Please design the hollow shaft that joins a frameless motor's rotor to a strain wave reducer in a robot joint. We need 300 a year.

Datum is the end face of the reducer's input; distances run backward from it.
- Reducer input: 31.98 mm across, bore 19, with M3 threads 5 deep on a 25.5 circle, three of them for you. The reducer's case lies 7 mm ahead of the datum.
- Magnet ring: bore 33, 14 long, front face at 1.5. It is bonded on.
- Ball bearing 30 x 37 x 4, from 19.5 to 23.5. Its inner ring is 32.2 across.
- Brake hub: a flat face at 25, bore 19, clamped by the same three M3 screws.
- The motor's windings leave a 45.6 mm bore round the front.
- An 18 mm cable tube passes through the middle and turns slowly with the joint's output.

Torque is 0.77 N m at peak, at up to 2,750 rpm, in a dry, closed housing.

Magnets, bearing and reducer must share one axis, so all the diameters are turned in one chucking from 7075 aluminium. The screw holes follow on the mill.

A 32 mm recess, 3.5 deep, centres the shaft on the reducer. The 37 mm collar round it leaves a 2.5 mm wall and gives the magnet ring a face to stand on. The ring's seat is 32.97 and the bearing's 29.97. Between them a 32 mm shoulder touches only the bearing's inner ring.

The 19 mm bore clears the cable tube by 0.5 mm all round. Three 3.2 mm holes run right through, so one set of screws clamps hub, shaft and reducer. At 2.5 kN each and friction 0.1 they pass 7,500 x 0.1 x 0.01275 = 9.6 N m, far above 0.77.

The weak spot is the wall between these holes and the bearing's seat: 14.98 - 14.35 = 0.6 mm. The bearing is therefore bonded, not pressed.

The model, in FreeCAD:

```python
"""Rotor shaft 17. z = 0 is the seat of the reducer's flange; the brief's datum lies at z = -35.5, and backward is toward -z."""

import math
import FreeCAD as App
import Part
from FreeCAD import Vector

PILOT_PLAY = 0.03  # off the diameter of each spigot
LEAD_IN = 0.5
ABUTMENT = 1  # height and length of the shoulder on which the inner ring of the rotor's bearing stands
BEARING_LIP, BEARING_FLOAT = 1, 0.5  # the housing's lip behind that bearing, and the gap to it: the reducer locates the rotor, and the outer ring slides

# A joint module's catalogue sizes, and the levels that follow from them.
bore = 19
input, input_circle, input_end = 32, 25.5, -35.5
stack, winding, rotor_bore = 10, 4.5, 33
back_wall, bearing = 6, (30, 37, 4)

rotor_front = input_end - 1.5
stack_back = rotor_front - 2 - stack
wall_front = stack_back - winding - 1
back = wall_front - back_wall
bearing_back = back + BEARING_LIP + BEARING_FLOAT
rotor_end = back


def polar(radius, degrees):
    return radius * math.cos(math.radians(degrees)), radius * math.sin(math.radians(degrees))


def bolt_circle(diameter, count):
    return [polar(diameter / 2, k * 360 / count) for k in range(count)]


def chamfered(points):
    """(radius, z) along a turned outline; a third number is the chamfer at that corner. The outline starts and ends on an end face."""
    out = []
    for k, (r, z, *size) in enumerate(points):
        if not size:
            out.append((r, z))
            continue
        for near in (k - 1, k + 1):
            if 0 <= near < len(points):
                way = Vector(points[near][0] - r, points[near][1] - z, 0)
                way.normalize()
                out.append((r + way.x * size[0], z + way.y * size[0]))
            else:
                out.append((r - size[0], z))
    return out


def outline(outside, inside):
    """The outside and the bore of a turned piece, each from +z to -z, with their chamfers."""
    return chamfered(outside), [(-r, z) for r, z in chamfered([(-r, *rest) for r, *rest in inside])]


def half_section(outside, inside):
    points = [Vector(r, 0, z) for r, z in (*outside, *reversed(inside))]
    return Part.Face(Part.makePolygon(points + points[:1]))


collar, seat, front = max(input + 5, rotor_bore + 2) / 2, (rotor_bore - PILOT_PLAY) / 2, input_end + 3.5
journal, shoulder = (bearing[0] - PILOT_PLAY) / 2, bearing_back + bearing[2]
step = bearing[0] / 2 + ABUTMENT

outside = [
    (collar, front, 0.3), (collar, rotor_front), (seat, rotor_front),
    (seat, shoulder + ABUTMENT, 0.3), (step, shoulder + ABUTMENT), (step, shoulder),
    (journal, shoulder), (journal, rotor_end, 0.3),
]
inside = [(input / 2, front, LEAD_IN), (input / 2, input_end), (bore / 2, input_end), (bore / 2, rotor_end)]

part = half_section(*outline(outside, inside)).revolve(Vector(0, 0, 0), Vector(0, 0, 1), 360)
holes = [
    Part.makeCylinder(3.2 / 2, input_end - rotor_end, Vector(x, y, rotor_end))
    for x, y in bolt_circle(input_circle, 3)
]

result = part.cut(holes)
Part.show(result)
```
